This is the outer skin of a lifting cover on a lake platform's cabin; ribs welded behind it, 988 mm apart, carry two solar modules and their wind load. The opening is 1,090 mm wide. From its lower edge it runs 200 mm up a vertical wall, then 940 mm up a roof at 60° to the level, with a 110 mm outside radius between. A seal lies from 10 to 30 mm outside the opening and holds the skin 10 mm off the cabin. Hinge lugs begin 58 mm above the opening's top edge. A latch turns 30 mm above the lower edge and 230 mm sternward of the middle; it needs a 34 × 62 mm window centred 17 mm above its axis, and M5 threads 28 mm to each side of the window's centre. Rain and sun are constant; 60 a year.

The skin has to cover the seal and follow the cabin's shape. It laps the opening by 40 mm all round, 10 mm beyond the seal, and at the top stays 18 mm clear of the hinge lugs. That makes it 1,170 mm wide and about 1,225 mm long when flat.

It bends once, by 30°, at an inside radius of 120 mm: the cabin's 110 mm plus the 10 mm gap, so the seal is squeezed evenly round the shoulder. One bend in one direction needs no mould, only laser cutting and rolling.

Sheet of 3 mm aluminium 5052-H32 weighs about 11.5 kg here and takes the welds of the ribs. The four corners have 30 mm radii. Beside the latch window, two 6.4 mm holes take M5 clinch nuts, since 3 mm is thin for a tapped thread.

The part in build123d (millimetres):

```python
"""Right hatch. X runs sternward from the opening's middle and Z up; the opening's lower edge is at Z = 320, the wall's outer face at Y = -620."""

from math import atan2, cos, radians, sin, tan
from build123d import *

CLINCH_M5 = 6.4
CABIN_Y = 620
SHOULDER_Z = 520
ROOF = 60
EDGE_R = 110
SHELL_T = 3
APEX_Z = SHOULDER_Z + CABIN_Y * tan(radians(ROOF))
RIDGE = (-EDGE_R * sin(radians(ROOF)), APEX_Z - EDGE_R / cos(radians(ROOF)) + EDGE_R * cos(radians(ROOF)))
HATCH_X, OPENING_W, OPENING_S, OPENING_Z, HATCH_LAP = 855, 1090, 110, 320, 40
SEAL_GAP = 10
LATCH_X, LATCH_Z, LATCH_CUT, LATCH_SCREWS, LATCH_RISE = 1085, 350, (34, 62), 56, 17
Z = Vector(0, 0, 1)


def polar(r, angle):
    return Vector(r * cos(radians(angle)), r * sin(radians(angle)))


def roof(s, n=0):
    """(y, z) of a place s down the roof from the end of the ridge's rounding, and n out from the roof."""
    place = Vector(*RIDGE) - polar(s, ROOF) + polar(n, ROOF + 90)
    return place.X, place.Y


def band(points, thickness, radii):
    """Section of a bent sheet: one face follows the points, the metal lies to their left; radii are the inside ones."""
    points = [Vector(*p) for p in points]
    ways = [(b - a).normalized() for a, b in zip(points, points[1:])]
    radii = radii if isinstance(radii, list) else [radii] * (len(points) - 2)
    edges, ends = [], []
    for depth in (0, thickness):
        here = first = points[0] + Z.cross(ways[0]) * depth
        for corner, a, b, inside in zip(points[1:], ways, ways[1:], radii):
            turn = atan2(a.cross(b).Z, a.dot(b))
            radius = inside + thickness if turn > 0 else inside
            reach = radius * tan(abs(turn) / 2)
            start, end = corner - a * reach + Z.cross(a) * depth, corner + b * reach + Z.cross(b) * depth
            edges += [Edge.make_line(here, start), Edge.make_tangent_arc(start, a, end)]
            here = end
        last = points[-1] + Z.cross(ways[-1]) * depth
        edges.append(Edge.make_line(here, last))
        ends.append((first, last))
    face = Face(Wire([*edges, *(Edge.make_line(a, b) for a, b in zip(*ends))]))
    return face if face.normal_at().Z > 0 else -face


def bent(plane, points, thickness, radii, width):
    """A bent sheet of that section, centred on the plane."""
    return Solid.extrude(plane.offset(-width / 2) * band(points, thickness, radii), plane.z_dir * width)


def hatch_line(n, top, bottom):
    return [roof(top, n), (-CABIN_Y - n, SHOULDER_Z + n * tan(radians(45 - ROOF / 2))), (-CABIN_Y - n, bottom)]


side = 1

outside = SEAL_GAP + SHELL_T
with BuildPart() as skin:
    add(bent(Plane.YZ, hatch_line(outside, OPENING_S - HATCH_LAP, OPENING_Z - HATCH_LAP), SHELL_T, EDGE_R + SEAL_GAP, OPENING_W + 2 * HATCH_LAP))
    fillet(skin.edges().filter_by(lambda e: abs(e.length - SHELL_T) < 0.01 and not SHOULDER_Z - 100 < e.center().Z < SHOULDER_Z + 100), 30)
    with BuildSketch(Plane.XZ.offset(CABIN_Y + SEAL_GAP)):
        with Locations((side * (LATCH_X - HATCH_X), LATCH_Z + LATCH_RISE)):
            RectangleRounded(*LATCH_CUT, 2)
            with GridLocations(LATCH_SCREWS, 0, 2, 1):
                Circle(CLINCH_M5 / 2)
    extrude(amount=SHELL_T, mode=Mode.SUBTRACT)

result = skin.part
```
